- One of a pair of scissor arms under a lifting table; it swings from 5 to 33 degrees.
- Datum: the middle pivot, 35 mm pin, fixed in this arm.
- Lower pivot: 1,105 mm to one side, 35 mm pin turning in a 39 mm bush, between lugs 27 mm apart.
- Upper roller: 1,105 mm to the other side, on a 24 mm stud.
- A 100 mm square tube joins the pair, centred 420 from the datum toward the roller; the rams push on it.
- Worst load, folded: 75 kN of tension between lower pivot and tube, with 7.7 kN m of bending at the tube's near wall.
- Folded, a deck beam lies 60 mm above the arm's centre line, about 505 from the datum toward the roller.
- 24 a year; dust.

Bending peaks beside the ram tube and fades toward the ends, so the arm tapers: 130 mm deep at the middle and 84 at the ends. A straight 130 mm bar would hit the deck beam; here the half depth has fallen to about 55 mm and clears it by 5.

The lugs leave 27 mm, so I use 25 mm plate with 1 mm of play on each side. At the tube's near wall the arm is 115 mm deep. Bending gives 140 MPa and tension 26, about 165 MPa together. That is roughly half of what S355 stands.

At the lower pivot, 45 mm of plate remains beside the 39 mm bore: 75,000 / (45 x 25) = 67 MPa.

The outline is laser cut. The bores are reamed after the tube is welded in, because welding heat would pull them out of line.

The model, in CadQuery:

```python
"""Inner arm."""

import math
import cadquery as cq

ARM_HALF = 1105
ARM_T = 25
ARM_END = 42
ARM_MID = 65
PIN_D = 35
BUSH_D = 39
STUD_D = 24

middle = PIN_D

# Unit normal of the straight flanks, tangent to the middle and end circles
nx = (ARM_MID - ARM_END) / ARM_HALF
nz = math.sqrt(1 - nx**2)
mid_x, mid_z = ARM_MID * nx, ARM_MID * nz
end_x, end_z = ARM_HALF + ARM_END * nx, ARM_END * nz

result = (
    cq.Workplane("XZ")
    .moveTo(-end_x, end_z)
    .threePointArc((-ARM_HALF - ARM_END, 0), (-end_x, -end_z))
    .lineTo(-mid_x, -mid_z)
    .threePointArc((0, -ARM_MID), (mid_x, -mid_z))
    .lineTo(end_x, -end_z)
    .threePointArc((ARM_HALF + ARM_END, 0), (end_x, end_z))
    .lineTo(mid_x, mid_z)
    .threePointArc((0, ARM_MID), (-mid_x, mid_z))
    .close()
    .moveTo(-ARM_HALF, 0)
    .circle(BUSH_D / 2)
    .moveTo(0, 0)
    .circle(middle / 2)
    .moveTo(ARM_HALF, 0)
    .circle(STUD_D / 2)
    .extrude(ARM_T / 2, both=True)
)
```
